Bolted to the front of a steel press frame, this housing holds the front bearing of a crankshaft that turns 18 times a second and puts 1.5 kN upward on it at each turn. From the shaft's axis and the frame's face, the bearing is 42 mm across and 12 mm wide, starting at the face; the frame has 6 mm dowels 52 mm to either side, standing out 10 mm, and M6 threads at the same width, 46 mm below and 44 mm above. A 6.6 mm hole through the frame, 26 mm to the right of the axis as seen from the front and 53 mm above it, takes a sensor's lead to the rear. In front of the bearing turns an 8 mm thick sensor rotor with a 32 mm reach and a set screw that must be reached from outside, a 28 x 12 mm sensor sits 39.5 mm above the axis, and a 3 mm cover with a bolted-on magnet strike closes the front. Ten are made a year.

Two things share the depth of this housing: a bearing at the back and a rotor at the front. I mill it from 26 mm of 6061-T6. The rear seat is 12 mm deep, the front pocket 11 mm, and a 3 mm web between them stops the bearing.

The bearing's seat is bored to 41.98 mm for a press fit. Its pressure is 1,500 / (42 x 12) = 3 MPa, so aluminium is enough. The seat and the two dowel holes are cut in one set-up, because the dowels place the shaft. If the screws slipped, each dowel would carry 750 N, or 27 MPa.

The pocket is 76 mm wide and reaches 62 mm above the axis, which leaves room for the sensor and its lead. A 4.5 mm hole from below lets a key reach the rotor's screw.

Four M6 heads are sunk 7 mm, so that the cover lies flat. The cover and strike have their own threads in the front face.

CAD program (CadQuery, mm):

```python
"""Head housing."""

import cadquery as cq

SIDES = (-1, 1)
PITCH = {3: 0.5, 4: 0.7, 5: 0.8, 6: 1, 8: 1.25, 10: 1.5, 12: 1.75, 16: 2, 20: 2}
CLEAR = {3: 3.4, 4: 4.5, 5: 5.5, 6: 6.6, 8: 9, 10: 11, 12: 13.5}
COUNTERBORE = {3: 6.5, 4: 8.2, 5: 10.2, 6: 11.5, 8: 15}
LEAD_IN = 0.5
PRESS = 0.02
AXIS_Y = 320
FRAME_T = 49
FRONT_Y = AXIS_Y - FRAME_T / 2
SHAFT_Z = 1211
HEAD_W = 126
HEAD_Z = 1134
HEAD_TOP = 1311
HEAD_CORNER = 28
HEAD_T = 26
MAIN_BEARING = (20, 42, 12)
HOUSING_SCREWS = [(s * 52, z) for z in (1165, 1255) for s in SIDES]
COVER_SCREWS = [(s * 53, z) for z in (1143, 1276) for s in SIDES]
HEAD_DOWELS = [(s * 52, SHAFT_Z) for s in SIDES]
ROTOR_T = 8
ROTOR_BAR = 32
ROTOR_Y = FRONT_Y - 23.5
HEAD_SENSOR_Z, HEAD_SENSOR_XS, HEAD_CABLE = SHAFT_Z + ROTOR_BAR + 1.5 + 6, (-8, 8), (26, 1264)
STRIKE_SCREW_X = 21
HINGE_Z = 1140
CATCH_Y = 153


def tapped(body, plane, points, m, depth):
    """Blind threads, drilled two pitches deeper."""
    return (
        body.copyWorkplane(plane)
        .pushPoints(points)
        .hole(m, depth)
        .copyWorkplane(plane)
        .pushPoints(points)
        .hole(round(m - PITCH[m], 1), depth + 2 * PITCH[m])
    )


def from_shaft(points):
    return [(x, z - SHAFT_Z) for x, z in points]


ROTOR_ROOM = 11
STRIKE_Z = HINGE_Z + CATCH_Y
STRIKE_SCREWS = [(s * STRIKE_SCREW_X, STRIKE_Z) for s in SIDES]

w, low, top = HEAD_W / 2, HEAD_Z - SHAFT_Z, HEAD_TOP - SHAFT_Z

front = cq.Workplane("XZ", origin=(0, -HEAD_T, 0))
floor = cq.Workplane("XZ", origin=(0, ROTOR_ROOM - HEAD_T, 0))
back = cq.Workplane("ZX")  # local x is z, local y is x

housing = (
    cq.Workplane("XZ")
    .polyline([
        (w, low),
        (w, top - HEAD_CORNER),
        (w - HEAD_CORNER, top),
        (HEAD_CORNER - w, top),
        (-w, top - HEAD_CORNER),
        (-w, low),
    ])
    .close()
    .extrude(HEAD_T)
    .edges("|Y")
    .fillet(3)
)

rotor_room = (
    cq.Workplane("XY")
    .box(76, ROTOR_ROOM, 100)
    .edges("|Y")
    .fillet(10)
    .translate((0, ROTOR_ROOM / 2 - HEAD_T, 12))
)
housing = housing.cut(rotor_room)

bore = MAIN_BEARING[1] - PRESS
housing = (
    housing.copyWorkplane(back)
    .pushPoints([(0, 0)])
    .cskHole(bore, bore + 2 * LEAD_IN, 90, depth=MAIN_BEARING[2])
    .copyWorkplane(back)
    .pushPoints([(0, 0)])
    .hole(MAIN_BEARING[1] - 6)
)

housing = (
    housing.copyWorkplane(front)
    .pushPoints(from_shaft(HOUSING_SCREWS))
    .cboreHole(CLEAR[6], COUNTERBORE[6], 7)
)
housing = tapped(housing, front, from_shaft(COVER_SCREWS), 4, 9)
housing = tapped(housing, front, from_shaft(STRIKE_SCREWS), 3, 8)
housing = tapped(housing, floor, from_shaft([(x, HEAD_SENSOR_Z) for x in HEAD_SENSOR_XS]), 3, 7)

housing = (
    housing.copyWorkplane(front)
    .pushPoints(from_shaft([HEAD_CABLE]))
    .hole(CLEAR[6])
    .copyWorkplane(back)
    .pushPoints([(z, x) for x, z in from_shaft(HEAD_DOWELS)])
    .cskHole(6.02, 6.02 + 2 * LEAD_IN, 90, depth=12)
)

# for the rotor's key
key_hole = (
    cq.Workplane("XY", origin=(0, ROTOR_Y + ROTOR_T / 2 - FRONT_Y, low))
    .circle(CLEAR[4] / 2)
    .extrude(SHAFT_Z - HEAD_Z - 30)
)
housing = housing.cut(key_hole)

result = housing
```
